The washable cloth of a mopping robot needs a leading edge that rides over rug borders, and this strip forms it; 100,000 are made a year. It is sewn to the front of the cloth, which is about 259 mm wide at the seam, and lies against a slope that rises 4 mm over 10.4 mm ahead of the seam, 260.6 mm wide between its end guards. Just ahead of the strip, the plastic nose of the mop's carrier covers its front edge and rises on from 3.9 to 6.4 mm above the floor. Four strips of hook tape, 56 × 8 mm, are stuck to that slope, centred 35 and 100 mm to either side of the middle and 6 mm from the seam. The strip is wet in use, is peeled off and machine washed, and must hold against the robot's full push of 26 N.

The strip must cling to hook tape, bend with the cloth and survive washing, so it is webbing with a looped back, 2 mm thick. It is flat, so a steel-rule die cuts it from the roll in one stroke. The webbing must be of polyester or nylon and the die heated, so that the cut edges melt and seal; cut cold, they would fray in the wash.

Its width is the length of the slope: √(10.4² + 4²) = 11.1 mm. It thus covers the slope up to its upper edge, and a rug's border up to about 4 mm high meets fabric that rises at 21°. A higher one meets the carrier's nose first.

At the leading edge the strip is 260 mm long, just within the end guards. Towards the seam its ends draw in to match the cloth.

All four tapes lie fully under it. Even if they alone took the 26 N, the shear would be 26 / (4 × 56 × 8) = 0.015 MPa, a light load for hook tape. How well the loops hold after many washes is to be tested.

The model, in CadQuery:

```python
"""Mop band. Loop-backed webbing along the cloth's leading edge; its seam lies on the x axis."""

import math
import cadquery as cq


def polar(r, angle, about=(0, 0)):
    return (about[0] + r * math.cos(math.radians(angle)), about[1] + r * math.sin(math.radians(angle)))


CLOTH_FRONT = -79
CLOTH_HALF = 130
CLOTH_R = 164.8
CLOTH_CORNER = (122.8, -110)
BAND_W = 10.4
BAND_T = 2
BAND_RISE = 4
BAND_REAR = CLOTH_FRONT - BAND_W

x, y = CLOTH_CORNER
corner = polar(CLOTH_R, math.degrees(math.atan2(y, x)))
middle = (CLOTH_HALF - 1.9, (y + CLOTH_FRONT) / 2 - 1.5)
band_front = BAND_REAR + math.hypot(BAND_W, BAND_RISE)

cloth = (
    cq.Workplane("XY", origin=(0, -BAND_REAR, 0))
    .moveTo(-CLOTH_HALF, band_front)
    .lineTo(CLOTH_HALF, band_front)
    .lineTo(CLOTH_HALF, CLOTH_FRONT)
    .threePointArc(middle, corner)
    .lineTo(-corner[0], corner[1])
    .threePointArc((-middle[0], middle[1]), (-CLOTH_HALF, CLOTH_FRONT))
    .close()
    .extrude(BAND_T)
)

result = cloth.intersect(cq.Workplane("XY").center(0, 10).rect(280, 20).extrude(BAND_T))
```
